- Purpose: ends the swing of a grapple's tine at both ends of its travel.
- Datum: the tine's pivot axis, in the middle of its bay.
- Cheeks: two frame plates, 224.5 mm apart, to which it is welded.
- Opening end: two hard steel horns, each 12.7 mm wide and centred 86 mm from the middle, arrive 95.4 mm inward of the axis. They touch from 66 to 175 mm above it. The force, 195 kN in all, centres about 152 mm up.
- A rib from cheek to cheek stands behind, 155 to 168 mm up.
- Closing end: a bolted wear pad takes the blow of the tine's heel. Its two M12 bolts lie 45 mm each side of the middle, 87 mm below the axis.
- The frame's base plate, 15.9 mm thick, backs the foot; its underside is 117 mm below the axis.
- Grit, rain, shocks. 200 a year.

Each horn brings 97.5 kN on an edge only 12.7 mm wide. If wear shortens the contact to 22 mm of height, the pressure reaches 349 MPa, about where S355 yields. I use 450 HB wear plate, laser cut and preheated for welding.

One plate serves both ends of the swing. It is 224.3 mm wide, to fit between the cheeks with room for the weld root, and 297 mm high. It runs from the underside of the base plate to 180 mm above the pivot, so the horns land wholly on it. The rib lies almost level with the opening force, and the base stands behind the pad, so the plate is backed where it is struck.

At 15.9 mm thick it gives the M12 bolts more than one diameter of thread. The two holes are tapped right through, which lets dirt be cleaned out when a pad is changed.

CAD program (CadQuery, mm):

```python
"""Stop plate. Wear plate: the tine's horn meets it with 195 kN when open; at its foot, where the base backs it, it carries the pad.
Drawn lying flat: x runs across the bay from its middle, y runs up, with the tine's pivot axis at y = -1080; the face toward the tine is at z = 15.88."""

import cadquery as cq

FIT_UP = 0.1  # root gap between cut edges that are welded
T10 = 9.53
T13 = 12.7
T16 = 15.88

M12 = 12

SIDE_IN = 80
SIDE_OUT = SIDE_IN + T13
DOUBLER_T = T10
HUB_HALF = SIDE_OUT + DOUBLER_T + 7
CHEEK_IN = HUB_HALF + 3
FRAME_FOOT = -1197
STOP_TOP = -900
PAD_BOLTS = [(y, FRAME_FOOT + 30) for y in (-45, 45)]

plate = (
    cq.Workplane("XY")
    .moveTo(0, (FRAME_FOOT + STOP_TOP) / 2)
    .rect(2 * (CHEEK_IN - FIT_UP), STOP_TOP - FRAME_FOOT)
    .extrude(T16)
    .faces(">Z")
    .workplane(origin=(0, 0, T16))
    .pushPoints(PAD_BOLTS)
    .hole(M12)
)

result = plate
```
